- Joins both ends of an open belt to the carriage of a small actuator. The belt runs on edge. Datum: the carriage's centreline and the underside of its roof.
- Belt: 3 mm pitch (HTD 3M), 12 mm wide, its middle 6.6 mm below the roof. The land between its teeth lies 6.3 mm to one side of the centreline, with the teeth pointing to the centreline. Its back is 1.18 mm further out.
- The first tooth of each end lies 8 mm from the carriage's middle.
- Four M4 screws come down through the roof on the centreline, at ±8.5 and ±18 mm along, and reach 7 mm below it.
- A flat plate closes on the belt's back with two M3 screws at ±3.5 mm.
- The ball block's top is 13.4 mm below the roof. The returning belt run leaves 6 mm free beyond the centreline.
- Pull: up to 232 N on one end. 400 a year.

One block takes both belt ends, so the belt's pull passes straight through it and only the thrust goes to the carriage. It is milled from 6061-T6, 49 mm long and 13.2 mm high, which leaves 0.2 mm over the ball block.

Each end lies in six grooves: 232 / 6 = 39 N a tooth, or 1.5 MPa on a root of 2.1 x 12 mm.

Between the ends a land stands 1.1 mm above the grooved faces. The flat plate closes on this land and squeezes the 1.18 mm belt by 0.08 mm, so its screws clamp on metal. The two M3 threads are in the land.

The roof screws need thread exactly on the centreline. I let the block reach 4.7 mm beyond it and run four M4 threads down through its height. That leaves 3 mm of metal to the grooves and stays clear of the returning run. The screws draw the block up against the roof.

The part in CadQuery (millimetres):

```python
"""Narrow toothed clamp plate."""

import math
import cadquery as cq

HTD3M = (3, 0.38, 0.8, ((0.35, 1.15), (0.88, 0.55), (1.05, 0)), 2.2, 1.28)


def pitch_radius(form, teeth):
    return form[0] * teeth / (2 * math.pi)


N_BELT_Z = 30.3
N_TEETH = 14
N_PULLEY_R = pitch_radius(HTD3M, N_TEETH)
N_WAY_TOP = 36.9
N_CLAMP_L = 49
N_CLAMP_T = 11
N_CLAMP_HOLES = 7
N_CLAMP_FIRST = 8
N_CLAMP_GROOVES = 6
N_CLAMP_LAND, N_CLAMP_RISE = 12.6, 1.1  # the flat plate closes on this land, between the ends of the belt
N_CLAMP_H, N_CLAMP_BACK = 2 * (N_WAY_TOP - N_BELT_Z), round(N_CLAMP_T - N_PULLEY_R + HTD3M[1], 1)  # the toothed plate: its height, and its back from the middle
N_TABLE_X = (8.5, 18)


N_CLAMP_SCREWS = [(x, 0) for x in (-N_CLAMP_HOLES / 2, N_CLAMP_HOLES / 2)]
N_TABLE_SCREWS = [(side * x, 0) for side in (-1, 1) for x in N_TABLE_X]
N_CLAMP_TEETH = [s * (N_CLAMP_FIRST + k * HTD3M[0]) for s in (-1, 1) for k in range(N_CLAMP_GROOVES)]
N_CLAMP_THREADS = [(x, N_CLAMP_BACK) for x, _ in N_TABLE_SCREWS]


def make_narrow_toothed_clamp_plate():
    """It stands on edge, y up. y = 0 is the middle of the belt, 6.6 below the roof; z = 0 is the block's back, 4.7 beyond the carriage's centreline, and z points to the clamped belt.
    The four M4 roof screws draw it up against the roof of the carriage."""
    w, deep = HTD3M[4], HTD3M[5]
    land = cq.Workplane("XY").rect(N_CLAMP_LAND, N_CLAMP_H).extrude(N_CLAMP_T + N_CLAMP_RISE)
    screws = cq.Workplane("XY").pushPoints(N_CLAMP_SCREWS).circle(3 / 2).extrude(N_CLAMP_T + N_CLAMP_RISE)
    # each slot is centred on the plate's face, so its lower half is the groove for one belt tooth
    grooves = (
        cq.Workplane("XZ")
        .pushPoints([(x, N_CLAMP_T) for x in N_CLAMP_TEETH])
        .slot2D(2 * deep, w, 90)
        .extrude(N_CLAMP_H, both=True)
    )
    threads = cq.Workplane("XZ").pushPoints(N_CLAMP_THREADS).circle(4 / 2).extrude(N_CLAMP_H, both=True)
    return (
        cq.Workplane("XY")
        .rect(N_CLAMP_L, N_CLAMP_H)
        .extrude(N_CLAMP_T)
        .union(land)
        .cut(screws)
        .cut(grooves)
        .cut(threads)
    )


result = make_narrow_toothed_clamp_plate()
```
